- Joins four posts and four castors under a walking robot, which parks and rolls on them.
- Datum: centre of the top face; x is the way the battery comes out.
- Posts: 40 mm square, standing on the top face at (±57.5, ±99.6). An M8 tie bolt runs down each post's axis and is drawn up to 15 kN by a nut below.
- Castors: threaded M12 stems, 10 mm long, at (±117, ±122); the wheel trails its stem by 12 mm.
- The battery and its flat hatch, 150 mm wide, slide out along x over the top face.
- Load: robot and cargo, 450 kg. It should be set down only on a level floor with this load; if the floor is uneven after all, two diagonal castors carry it, 2.2 kN each.
- Wet workshop and outdoor use.
- Three a year.

The castors stand outside the posts, so each corner is a short cantilever. A flat plate does this and gives the battery a smooth way out. I take 10 mm of 6061, laser-cut, with the holes drilled in a jig, and anodise it.

The castor holes are tapped M12 through the plate, and a 10 mm stem ends flush with the top. The tie bolts pass through 9 mm holes.

The narrowest neck of a corner is about 36 mm wide, but the plate bends hardest beside the post, on a line from the post's outer corner to the slanting edge, 45 mm long. With the wheel trailing outward the lever is 48.5 mm there: 2,200 × 48.5 / (45 × 10² / 6) = 142 MPa, just over half of the 276 MPa that 6061-T6 yields at.

Four triangular windows take out the middle and leave diagonals between opposite posts. Their corners have a 7 mm radius, and the outline's inner corners 20 mm.

CAD program (CadQuery, mm):

```python
"""Stand base."""

import math
import cadquery as cq

LEGS = 6
CORE_R = 115
BASE_T = 10
POST_W = 40
CASTOR_X = 117
CASTOR_Y = 122
CASTOR_STEM = 12
CLEAR = {2.5: 2.9, 3: 3.4, 4: 4.5, 5: 5.5, 6: 6.6, 8: 9}


def polar(radius, angle):
    return radius * math.cos(math.radians(angle)), radius * math.sin(math.radians(angle))


def both_sides(half):
    return half + [(x, -y) for x, y in reversed(half)]


PILLARS = [polar(CORE_R, 60 * k) for k in range(LEGS)]
STUDS = [p for p in PILLARS if abs(p[1]) > 1]

ear, edge = 16, STUDS[0][1] + POST_W / 2 + 2
quarter = [(84, 70), (CASTOR_X + ear, CASTOR_Y - 8), (CASTOR_X + ear, CASTOR_Y + ear), (CASTOR_X - 10, CASTOR_Y + ear), (88, edge)]
base = (
    cq.Workplane("XY")
    .polyline(both_sides(quarter + [(-x, y) for x, y in reversed(quarter)]))
    .close()
    .extrude(-BASE_T)
)
# castor ears, then the corners where they meet the body
base = base.edges("|Z").filter(lambda e: abs(e.Center().x) > 100).fillet(12)
base = base.edges("|Z").filter(lambda e: abs(e.Center().x) < 100).fillet(20)

for s in (-1, 1):  # windows between the diagonals
    for corners in (
        [(-44, s * 104), (44, s * 104), (0, s * 22)],
        [(s * 66, -80), (s * 66, 80), (s * 16, 0)],
    ):
        window = cq.Workplane("XY").polyline(corners).close().extrude(-BASE_T).edges("|Z").fillet(7)
        base = base.cut(window)

base = (
    base.faces(">Z")
    .workplane(origin=(0, 0, 0))
    .pushPoints(STUDS)
    .hole(CLEAR[8])
    .faces(">Z")
    .workplane(origin=(0, 0, 0))
    .rarray(2 * CASTOR_X, 2 * CASTOR_Y, 2, 2)
    .hole(CASTOR_STEM)
)

result = base
```
